The right drive wheel of a robotic mower needs a guard over its top. Coordinates are x forward from the wheel's axle, y to the right from the mower's centre line and z up from the lawn, in mm.

- The wheel has a radius of 122 about z = 122. Its tyre spans y = 216 to 268, and its cap ends at 275, which the fender must not pass.
- The fender sits on a rear panel with a flat top at z = 224, which ends near y = 200.
- Under the panel stand two posts with pilots for 4.2 mm screws, at (−32, 124) and (−50, 100), reached from above. Two more holes, at (−14, 190) and (−60, 186), are reached only from below.
- Inboard of y = 160 stay under z = 240, for a moving cover passes above.
- A push of 30 N on the outer edge must not bring it onto the tyre.
- It meets sun, rain and thrown grass.
- 30,000 a year.

The wheel lies outside the panel, so the fender is an arch over the tyre with a low tongue reaching inboard to the posts. I mould it in ASA, which keeps its colour in the sun without paint.

The tongue's top lies near z = 229, with two sunk seats for the screws from above. Two hanging bosses take the screws from below, close to the arch, where they hold it best.

The arch has a 3.9 mm skin and a rim 8 mm deep, which clears the tread by about 6 mm. For 30 N at the edge I count 100 mm of skin, 76 mm beyond the bosses. It bends about 4 mm, and the rim, left out of this, stiffens it further.

The surface climbs steeply from tongue to arch. Five ribs, 2 mm thick and 11 mm apart, run up this step underneath so that it doesn't flex. Both ends of the arch are bevelled over 11 mm.

The model, in CadQuery:

```python
"""Right fender, drawn as the left one and then mirrored. Here y runs to the left, so the part lies at negative y."""

import math
import cadquery as cq

LARGE_PILOT, LARGE_CLEAR, LARGE_BOSS = 3.3, 4.8, 8.4  # 4.2 screw
REAR_TOP = 224
FENDER_SECTION = [(135, 229.5), (150, 232.5), (165, 243), (180, 256), (198, 266), (225, 271), (250, 266), (272, 254)]
FENDER_PLAN = [(82, 213), (82, 266), (-120, 266), (-120, 200), (-90, 184), (-116, 88), (-38, 88), (-18, 128), (-30, 172), (0, 187)]
FENDER_CORNERS = [8, 16, 18, 14, 12, 3, 8, 10, 12, 30]
FENDER_BEVEL = (11, 11)  # at each end: width, angle
FENDER_SCREWS, FENDER_SEAT = [(-32, 124), (-50, 100)], 227.5
FENDER_RIBS, FENDER_RIB_Y, FENDER_RIB_DEPTH = [-82 + 11 * k for k in range(5)], (138, 204), 14
FENDER_TIES = [(-14, 190), (-60, 186)]


def slope(degrees):
    return math.tan(math.radians(degrees))


def outline(points, radii, inset, z):
    """A polygon with round corners, moved inward by inset."""
    corners = [cq.Vector(x, y, 0) for x, y in points]
    path = cq.Workplane("XY", origin=(0, 0, z))
    for k, (here, radius) in enumerate(zip(corners, radii)):
        come = (here - corners[k - 1]).normalized()
        go = (corners[(k + 1) % len(corners)] - here).normalized()
        here = here + cq.Vector(-come.y - go.y, come.x + go.x, 0) * (inset / (1 + come.dot(go)))
        half = math.acos(max(-1, min(1, come.dot(go)))) / 2
        r = max(radius - inset * math.copysign(1, come.cross(go).z), 0.4)
        start = here - come * (r * math.tan(half))
        middle = here + (go - come).normalized() * (r * (1 / math.cos(half) - 1))
        end = here + go * (r * math.tan(half))
        path = path.lineTo(start.x, start.y) if k else path.moveTo(start.x, start.y)
        path = path.threePointArc((middle.x, middle.y), (end.x, end.y))
    return path.close().val()


def prism(points, radii, z0, z1, draft, inset):
    """The outline at z0, leaning in by the draft toward z1."""
    wires = [outline(points, radii, inset, z0), outline(points, radii, inset + (z1 - z0) * slope(draft), z1)]
    return cq.Workplane(obj=cq.Solid.makeLoft(wires, True))


def boss(d, z0, z1, draft=0.5, on=(0, 0)):
    """A round post, d across at its tip z1 and wider toward its root z0."""
    height = abs(z1 - z0)
    way = cq.Vector(0, 0, math.copysign(1, z1 - z0))
    return cq.Workplane(obj=cq.Solid.makeCone(d / 2 + height * slope(draft), d / 2, height, cq.Vector(*on, z0), way))


def pilot(d, mouth, floor, on=(0, 0)):
    """A cored hole, d across at its mouth."""
    return boss(d - 2 * abs(floor - mouth) * slope(0.5), mouth, floor, 0.5, on)


def rib(x, y0, y1, thickness, z0, z1):
    """A rib along y, of that thickness at its free edge z1."""
    growth = 2 * (z0 - z1) * slope(0.5)
    return (
        cq.Workplane("XY", origin=(x, (y0 + y1) / 2, z1))
        .rect(thickness, y1 - y0)
        .workplane(offset=z0 - z1)
        .rect(thickness + growth, y1 - y0 + growth)
        .loft(ruled=True)
    )


def under_fender(drop):
    """All that lies under the left fender's face, which arches a little along its length."""
    sections = []
    for x, sag in ((-135, 6), (-15, 0), (105, 4)):
        points = [(y, z - drop - sag * min(k / 4, 1)) for k, (y, z) in enumerate(FENDER_SECTION)]
        sections.append(
            cq.Workplane("YZ", origin=(x, 0, 0))
            .spline(points, tangents=[(1, 0), (1, -0.8)], parameters=list(range(len(points))))
            .lineTo(points[-1][0], 200 - drop)
            .lineTo(70, 200 - drop)
            .lineTo(70, points[0][1])
            .close()
            .val()
        )
    return cq.Workplane(obj=cq.Solid.makeLoft(sections))


def make_left_fender():
    face = under_fender(0)
    fender = prism(FENDER_PLAN, FENDER_CORNERS, REAR_TOP, 280, 1.5, -0.8).intersect(face).cut(under_fender(8))

    width, angle = FENDER_BEVEL
    for end, way in ((FENDER_PLAN[1][0], 1), (FENDER_PLAN[2][0], -1)):
        x, z = end - way * width, FENDER_SECTION[-2][1]
        bevel = (
            cq.Workplane("XY", origin=(end, FENDER_PLAN[4][1], REAR_TOP + 10))
            .box(2 * (width + 4), 280 - FENDER_PLAN[4][1], 280 - REAR_TOP - 10, centered=(True, False, False))
            .cut(face.rotate((x, 0, z), (x, way, z), angle))
        )
        fender = fender.cut(bevel)

    root, tip = FENDER_RIB_Y
    pocket = (
        cq.Workplane("XY", origin=(0, (root + 3 + 300) / 2, REAR_TOP - 2))
        .rect(400, 300 - (root + 3))
        .extrude(281 - (REAR_TOP - 2), taper=2)
        .intersect(prism(FENDER_PLAN, FENDER_CORNERS, REAR_TOP - 1, 280, 1.5, 1.8))
        .intersect(under_fender(3.9))
    )
    fender = fender.cut(pocket)

    inside, rib_edge = under_fender(1.2), under_fender(FENDER_RIB_DEPTH)
    for x in FENDER_RIBS:
        fender = fender.union(rib(x, root, tip, 2, 275, REAR_TOP).intersect(inside).cut(rib_edge))
    for x, y in FENDER_TIES:
        fender = fender.union(boss(LARGE_BOSS - 0.6, 275, REAR_TOP, 0.5, (x, y)).intersect(inside))
        fender = fender.union(rib(x, y, y + 9, 2, 275, REAR_TOP).intersect(inside))

    pilot_end = under_fender(3.5)
    for spot in FENDER_TIES:
        fender = fender.cut(pilot(LARGE_PILOT, REAR_TOP, 270, spot).intersect(pilot_end))

    clearance = cq.Workplane("XY", origin=(0, 0, REAR_TOP)).pushPoints(FENDER_SCREWS).circle(LARGE_CLEAR / 2).extrude(6)
    fender = fender.cut(clearance)
    for spot in FENDER_SCREWS:
        fender = fender.cut(boss(9.2, FENDER_SEAT + 4, FENDER_SEAT, 2, spot))
    return cq.Workplane(obj=max(fender.solids().vals(), key=lambda solid: solid.Volume()))


result = make_left_fender().mirror("XZ")
```
